- Carries a glass code disc and a small magnet on the tail of a motor shaft, 6,000 rpm at most.
- Datum: rear face of the bearing's inner ring (6 bore, 9.5 outside), which this part must also clamp. Distances run rearward.
- Shaft tail: 4.994 across, ends at 5.8, M2.5 thread 6.2 deep.
- Code disc: bore 7.2, 1 thick, front face at 9. It is shifted to run true before its adhesive cures.
- Ring magnet: bore 7.06, 10 outside, 1.5 thick, on top of the disc. Its field is sensed, so it must not be short-circuited.
- Fixed parts: an 8.4 hole round the axis from 1 to 2.5; an LED lens 5.3 from the axis, up to 8.6; a circuit board from 12.4 with a 5 mm hole in its middle for a tool.
- 60,000 a year.

The bore has 0.006 of play on the tail, and the screw pulls the hub's front face flat on the bearing's ring. The disc can only run square if its seat is parallel to that face and square to the bore, so front face, bore, seat and neck are turned in one chucking. Aluminium 6061-T6 cuts quickly and leaves the magnet's field alone.

The bore is 6 deep and the tail 5.8 long. The 0.2 that remains makes the M2.5 x 8 screw press the hub on the bearing's ring and not on the shaft's end. Friction then holds the angle; there is no key.

A 7.5 sleeve passes the 8.4 hole and widens to a 10 mm flange, 1 thick, under the disc. Its edge stays more than 0.3 from the lens. The neck above is 7.0, so the disc has 0.1 to shift each way, while the magnet fits closely.

The screw head sits in a 5.3 counterbore from 8.5 up and ends at 11, inside the hub's 11.5. The neck keeps 0.85 of wall round it, and a key reaches the screw through the board's hole.

The model, in CadQuery:

```python
"""Encoder hub."""

import cadquery as cq

M2, M25, M3 = 2, 2.5, 3
CLEAR = {M2: 2.4, M25: 2.9, M3: 3.4}
LEAD_IN = 0.3
REAR_BEARING = (6, 17, 6)  # 606: bore, outside, width
REAR_BEARING_AT = 61
TAIL_D = 5
HUB_SLEEVE_D, HUB_FLANGE_D, HUB_FLANGE_T, HUB_NECK_D, HUB_BORE_L, HUB_SINK_D, HUB_SCREW_Z = 7.5, 10, 1, 7, 6, 5.3, 8.5
ENCODER_HUB_AT = REAR_BEARING_AT + REAR_BEARING[2]
DISC_T = 1
DISC_AT = 76
TURN_MAGNET_T = 1.5


def half_section(points):
    """A section of (radius, z) to revolve about z."""
    return cq.Workplane("XZ").polyline(points).close()


HUB_SEAT = DISC_AT - ENCODER_HUB_AT
HUB_L = HUB_SEAT + DISC_T + TURN_MAGNET_T
HUB_FLANGE_Z = HUB_SEAT - HUB_FLANGE_T

hub = half_section([
    (TAIL_D / 2 + LEAD_IN, 0), (HUB_SLEEVE_D / 2, 0), (HUB_SLEEVE_D / 2, HUB_FLANGE_Z), (HUB_FLANGE_D / 2, HUB_FLANGE_Z), (HUB_FLANGE_D / 2, HUB_SEAT),
    (HUB_NECK_D / 2, HUB_SEAT), (HUB_NECK_D / 2, HUB_L - LEAD_IN), (HUB_NECK_D / 2 - LEAD_IN, HUB_L), (HUB_SINK_D / 2, HUB_L), (HUB_SINK_D / 2, HUB_SCREW_Z),
    (CLEAR[M25] / 2, HUB_SCREW_Z), (CLEAR[M25] / 2, HUB_BORE_L), (TAIL_D / 2, HUB_BORE_L), (TAIL_D / 2, LEAD_IN),
]).revolve(360, (0, 0, 0), (0, 1, 0))

result = hub
```
